Two rods carry each jaw of a palletizer's clamp and slide in greased bronze bushes of 50 mm bore. From the head wall's outer face, outward positive, the bushes, with their flanges, cover +15 to -38 and -157 to -210 mm. The jaw's socket, 49.84 mm in bore and 88 mm deep, has its floor at +108 with the jaw shut and +358 with it open; an M16 screw comes through that floor. The opposite jaw's rod lies on the same line, and in the closer jaw pair the two must not pass the centre at -470. Each rod carries a bending moment of 2.9 kN m. There is concrete dust about, and 48 rods are needed a year.

The moment sets the material. In a 49.9 mm rod, 2.9 kN m gives 238 MPa, at which S235 would yield. Hardened shaft steel carries it, and hard chrome resists the dust in the bushes.

The diameter is ground to 49.9 mm. That leaves 0.1 mm for grease in the bushes and 0.06 mm of interference in the socket, so the rod is shrunk in.

The length is 560 mm. With the jaw open, the rod's tip is at 358 - 560 = -202 mm and still fills 45 of the inner bush's 53 mm. With it shut, the tip is at -452 mm, 18 mm short of the centre, so opposite rods stay 36 mm apart.

The work is simple: bar ends chamfered 1 mm, one end tapped M16 for the retaining screw, then grinding to just under size, chroming, and a last grinding of the chrome to 49.9 mm.

The part in CadQuery (millimetres):

```python
"""Guide rod.

z = 0 is the tapped end, on the socket's floor, and +z points outward: +108 from the head wall's outer face with the jaw shut, +358 with it open.
"""

import cadquery as cq

PITCH = {6: 1, 8: 1.25, 10: 1.5, 12: 1.75, 14: 2, 16: 2, 18: 1, 20: 2.5}  # ISO metric coarse, but for the fine M18 x 1
ROD_D, ROD_L, ROD_PLAY = 50, 560, 0.1


def core(d):
    return d - PITCH[d]


def tapped(body, d, depth):
    """A blind tapped hole in the middle of the top face, drilled three pitches deeper."""
    return (
        body.faces(">Z").workplane(origin=(0, 0, 0)).hole(d, depth)
        .faces(">Z").workplane(origin=(0, 0, 0)).hole(core(d), depth + 3 * PITCH[d])
    )


def make_guide_rod():
    rod = (
        cq.Workplane("XY")
        .circle((ROD_D - ROD_PLAY) / 2)
        .extrude(-ROD_L)
        .edges("%CIRCLE")
        .chamfer(1)
    )
    return tapped(rod, 16, 26)


result = make_guide_rod()
```
